A soldering robot's carriage is pulled by a 15 mm toothed belt, and this part ties the belt to the carriage's saddle. Take x along the belt, y = 0 on the belt's smooth back and z = 0 on the saddle's underside: the belt runs from z = -15.4 to -30.4, two M4 screws come down through the saddle at x = ±13, y = 4.35 and reach 8 mm below it, and a toothed jaw on the other side of the belt is drawn up by two M3 screws at x = ±7, z = -11.5, with its heel bearing on the plane y = 0 between z = -1 and -4. The belt pulls with up to 120 N either way, the channel in which it runs has its wall at y = 9.15 and its floor at z = -31.5, and 360 are needed a year.

The belt needs a flat anvil behind it, rigidly hung from the saddle. A plain block milled from 6061 does this: 36 mm long, 30.5 mm high and 8.65 mm thick. That leaves 0.5 mm to the channel's wall and 1 mm to its floor. The whole face y = 0 is one flat, so belt and jaw heel bear on the same plane.

The belt's pull acts about 23 mm below the saddle: 120 N x 23 mm = 2.8 N m. The block tips about its end, 31 mm from the far M4 screw, which takes about 90 N. The M4 threads are 9 mm deep, for the 8 mm of screw, and leave 2.3 mm of metal on either side.

The M3 threads go right through the thickness. They sit above the belt's edge, so the belt is not pierced, and 2.5 mm of metal separates them from the M4 holes.

The model, in CadQuery:

```python
"""Belt clamp. y = 0 lies on the belt's back, z = 0 under the saddle."""

import math
import cadquery as cq

PITCH = {3: 0.5, 4: 0.7, 5: 0.8, 6: 1.0}
BLOCK_W = 13
BELT_PITCH = 3
BELT_BACK = 0.8
AXIS_TEETH = 20
PITCH_R = AXIS_TEETH * BELT_PITCH / (2 * math.pi)
CLAMP_L, CLAMP_V, CLAMP_BOTTOM, CLAMP_BOLT_U, CLAMP_BOLT_V = 36, 19, -17.5, 13, 14.7
JAW_BOLT_U = 7
JAW_BOLT_W = 1.5


def pair(size):
    return -size, size


def tap(body, plane, points, size, depth):
    """Blind threads, drilled three pitches deeper."""
    return (
        body.copyWorkplane(cq.Workplane(plane))
        .pushPoints(points)
        .cboreHole(size - PITCH[size], size, depth, depth + 3 * PITCH[size])
    )


thick, deep = CLAMP_V - PITCH_R - BELT_BACK, BLOCK_W - CLAMP_BOTTOM
clamp = cq.Workplane("XY", origin=(0, 0, -deep)).box(CLAMP_L, thick, deep, centered=(True, False, False))
clamp = tap(clamp, "XY", [(u, CLAMP_BOLT_V - PITCH_R - BELT_BACK) for u in pair(CLAMP_BOLT_U)], 4, 9)
clamp = (
    clamp.copyWorkplane(cq.Workplane("XZ"))
    .pushPoints([(u, JAW_BOLT_W - BLOCK_W) for u in pair(JAW_BOLT_U)])
    .hole(3)
)

result = clamp
```
